We need the middle section of a servo body, 10.5 mm high between two seams, that also cools the motor. Datum: centre of the section at its lower end, x toward the lead.

It passes through a 36 × 15.5 mm bay opening. The motor is 12.0 mm across at x −9.2, is centred by another part, and gives off 1.7 W for long periods. A 10 mm sensor at x 6, with an ear 3.4 mm wide reaching x 14.7, fills the top 3.7 mm. Four 1.6 mm screws run through at (±15.6, ±5.4).

Lips on the neighbours enter both ends: 2.4 mm long at x −1.0 and 12.2 on each side, and 5 mm wide at the ends, within 33.1 × 12.6 mm. A board 12.2 mm wide, from x −2.4 to 13.6, is pressed up against the lower end and must be stopped near its edges.

The brand's magenta has to show here. Yearly need: 50,000.

Heat and colour both point to anodised aluminium. Nothing here needs to change along the height, so the part is a slice of an extruded 6063 section. Both ends are faced, because they are seams and must be parallel.

The outside is 35.5 × 15 mm with 1.2 mm walls. The motor's bore stays as extruded at 12.4 mm. The 0.2 mm gap all round takes the section's scatter and a heat-conducting adhesive. A 1.0 mm wall closes the bore toward the sensor. It is open toward the near end, where the end lips need room.

The screw ports are 1.9 mm wide and open into the inside, so the die needs no thin separate cores for them. Four ribs, 1.2 mm wide and 0.9 mm deep, stand at x 1.3 and 9.7. They overlap the board's edges by 0.7 mm and stop it there.

The model, in build123d:

```python
"""Middle case. The origin is 3.3 mm below the datum: the section's lower end is at z = 3.3."""

import math
from collections import namedtuple
from build123d import *

LENGTH, WIDTH, CORNER_R = 35.5, 15.0, 1.0
SLEEVE_Z = 3.3
DECK_Z = 13.8
SCREW_X, SCREW_Y = 15.6, 5.4
SCREW_SPOTS = [(sx * SCREW_X, sy * SCREW_Y) for sx in (-1, 1) for sy in (-1, 1)]
POST_R = 1.8
SLEEVE_WALL, PORT_MOUTH, BORE_PLAY = 1.2, 1.3, 0.4  # the motor's bore is left as extruded, with room for the profile's scatter and the adhesive
RIB_XS, RIB_W, RIB_H, PROFILE_R = (1.3, 9.7), 1.2, 0.9, 0.4  # the board lies against the ribs' lower ends
POCKET_L, POCKET_W = LENGTH - 2 * SLEEVE_WALL, WIDTH - 2 * SLEEVE_WALL
Mesh = namedtuple("Mesh", "module pinion wheel centres shift pinion_d wheel_d backlash z0 z1")  # the pinion's shift; tip diameters; the wheel's faces
FIRST = Mesh(0.2, 10, 54, 6.4, 0.5, 2.56, 11.0, 0.03, 15.1, 16.1)
LAST = Mesh(0.5, 11, 23, 8.8, 0.6, 7.0, 12.45, 0.025, 18.7, 22.55)
OUTPUT_X = 6.0
CENTRE_X = OUTPUT_X - LAST.centres
MOTOR_X = CENTRE_X - FIRST.centres
MOTOR_D = 12.0


def corner_bays(r):
    """A round bay about each case screw, open to its corner."""
    with BuildSketch() as bays:
        for x, y in SCREW_SPOTS:
            with Locations((x + math.copysign(2, x), y + math.copysign(2, y))):
                RectangleRounded(2 * r + 4, 2 * r + 4, r)
    return bays.sketch


def sleeve_profile():
    """The extruded section: a thin box, a C-shaped ring round the motor, an open port round each case screw, and four ribs."""
    end_x, port_y = POCKET_L / 2, SCREW_Y - POST_R
    with BuildSketch() as room:
        with Locations((MOTOR_X, 0)):
            Rectangle(end_x - MOTOR_X, POCKET_W, align=(Align.MIN, Align.CENTER))
            Circle(MOTOR_D / 2 + SLEEVE_WALL, mode=Mode.SUBTRACT)
        add(corner_bays(POST_R), mode=Mode.SUBTRACT)
        with Locations((MOTOR_X, 0)):
            Rectangle(end_x + MOTOR_X, 2 * port_y, align=(Align.MAX, Align.CENTER))
            Circle((MOTOR_D + BORE_PLAY) / 2)
        with Locations(*SCREW_SPOTS):
            Circle(end_x - SCREW_X)
        with GridLocations(POCKET_L - PORT_MOUTH, 0, 2, 1):
            Rectangle(PORT_MOUTH, 2 * SCREW_Y)
        with Locations(*[(x, side * POCKET_W / 2) for x in RIB_XS for side in (-1, 1)]):
            RectangleRounded(RIB_W, 2 * RIB_H, PROFILE_R, mode=Mode.SUBTRACT)
        roots = [v for v in room.vertices() if abs(abs(v.Y) - POCKET_W / 2) < 1e-6 and abs(v.X) < SCREW_X - 1]
        claws = [v for v in room.vertices() if abs(abs(v.Y) - port_y) < 1e-6 and -end_x < v.X < MOTOR_X]
        mouths = [v for v in room.vertices() if abs(abs(v.X) - end_x + PORT_MOUTH) < 1e-6 and v not in claws]
        fillet(roots + claws + mouths, PROFILE_R)
    with BuildSketch() as profile:
        RectangleRounded(LENGTH, WIDTH, CORNER_R)
        add(room.sketch, mode=Mode.SUBTRACT)
    return profile.sketch


with BuildPart() as case:
    extrude(sleeve_profile().moved(Pos(0, 0, SLEEVE_Z)), amount=DECK_Z - SLEEVE_Z)

result = case.part
```
